The plastic oil tank of a lubrication unit is drained once a year through a G3/8 screw plug, worked with an 8 mm hexagon key. A plastic thread would wear, so design a bush for it.

Measured inward from the tank's outer face, the first 2 mm are the tank's own lip, on which the plug's ring seals. The bush starts behind that lip. The plug's thread reaches 10.5 mm in. The plastic boss round the bush is 27 mm across and ends 14 mm in. The tank is a plastic moulding, and the bush must neither turn nor come loose in it when the plug is worked. It sees mineral oil. 1,500 a year.

I turn the bush from C360 brass bar, which cuts cleanly and does not rust in the tank wall.

It is 10 mm long, so it lies from 2 to 12 mm behind the outer face. The plug engages it over 8.5 mm, more than six turns of G3/8.

The outside is 21 mm across. That leaves 2.2 mm of brass over the 16.66 mm thread and 3 mm of plastic round the bush. The tank is moulded round it. Tightening the plug pulls the bush outward against the lip, and a groove 2 mm wide and 0.75 mm deep locks it in the plastic both ways. Under the groove 1.4 mm of brass remains. A knurl on the outside, turned but not drawn, holds it against twisting.

CAD program (build123d, mm):

```python
"""Drain bush. Its outer end lies on z = 0, 2 mm behind the tank's outer face; +z points out of the tank."""

from build123d import *

G3_8 = (16.662, 1.337)
BUSH_D = 21
BUSH_L = 10
BUSH_GROOVE_D = 19.5
BUSH_GROOVE = (-6, -4)


def revolved(*points, mode=Mode.ADD):
    """A body of revolution about z, through points (radius, z)."""
    with BuildSketch(Plane.XZ) as half:
        Polygon(*points, align=None)
    revolve(half.sketch, Axis.Z, mode=mode)


bore = G3_8[0]

with BuildPart() as bush:
    revolved((bore / 2, 0), (BUSH_D / 2, 0), *[(d / 2, BUSH_GROOVE[k]) for d, k in ((BUSH_D, 1), (BUSH_GROOVE_D, 1), (BUSH_GROOVE_D, 0), (BUSH_D, 0))],
             (BUSH_D / 2, -BUSH_L), (bore / 2, -BUSH_L))

result = bush.part
```
